In our welding transformer a stiff secondary coil is slipped over the insulated primary with play all round. Something must then take up the gap under the primary, so that the secondary can't move in pulses of 3,000 A.

Lengths are from the front end of the insulating barrier, which is 74 mm long. The gap lies between the barrier's underside, flat over 50 mm of width, and the secondary's inner face, flat over 52 mm. It is 6 mm high. The secondary covers 4.5 to 69.5 mm.

A copper terminal bar, 20 mm wide and 4 mm thick, already lies on that inner face, 14 mm to one side of the middle. It runs from 67 mm out past the front end. It belongs to the weld circuit and must be kept off the barrier's front edge, because the mains winding is behind it. A screw head stands on the bar 26 mm in front of the barrier.

The part goes in from the rear, and the coil is varnished afterwards. 300 a year.

The gap needs a wedge that insulates and doesn't yield under the secondary. Glass-epoxy laminate, G10, does both, and strip of it is easily sawn and milled at 300 a year.

The piece is 6.5 mm thick, 0.5 mm more than the gap, and 50 mm wide, so that it bears on the flats and stays out of the coil's rounded corners. Coils vary a little, so each packing is sanded to a push fit. At 6 mm it would have nothing to spare for that and would be loose in any gap over 6 mm; the 0.5 mm serves gaps up to 6.5 mm. It is on top, and the packing is sanded on that face only, so that the rebate keeps its depth.

One side of the underside has a rebate 4 mm deep and 21.3 mm wide for the terminal bar, with 0.3 mm of play at its step. It runs the full length, because the packing is pushed in over a bar that is already there. Above the bar, 2.5 mm of laminate remain between copper and barrier, or 2 mm once the packing is sanded for a gap of 6 mm.

At 86 mm the packing ends level with the barrier at the rear and stands 12 mm past it in front, which holds the bar away from the barrier's edge. A 1.5 mm chamfer under the leading end helps it past the edge of the secondary.

CAD program (FreeCAD, mm):

```python
"""Coil packing. Pushed in under the barrier with its rebate down. It wedges the secondary, and keeps the terminal bar off the barrier's edge.
x runs to the rear from the packing's middle, which lies 31 mm behind the barrier's front end; z = 0 is the secondary's inner face."""

import FreeCAD as App
import Part
from FreeCAD import Vector

BAR_T = 4
BAR_W = 20
TONGUE = 50
TERMINAL_BAR_Y = 14
PACKING_T, PACKING_L, PACKING_PLAY, PACKING_LEAD = 6, 86, 0.3, 1.5
SANDING_T = 0.5  # spare on the top face, which alone is sanded to a push fit
PACKING_STEP = TERMINAL_BAR_Y - BAR_W / 2 - PACKING_PLAY

packing = Part.makeBox(PACKING_L, TONGUE, PACKING_T + SANDING_T, Vector(-PACKING_L / 2, -TONGUE / 2, 0))
rebate = Part.makeBox(PACKING_L, TONGUE, BAR_T, Vector(-PACKING_L / 2, PACKING_STEP, 0))
packing = packing.cut(rebate)

lead_edges = [
    e for e in packing.Edges
    if abs(e.CenterOfMass.x + PACKING_L / 2) < 1e-4 and abs(e.CenterOfMass.z) < 1e-4
]
packing = packing.makeChamfer(PACKING_LEAD, lead_edges)

result = packing
Part.show(result)
```
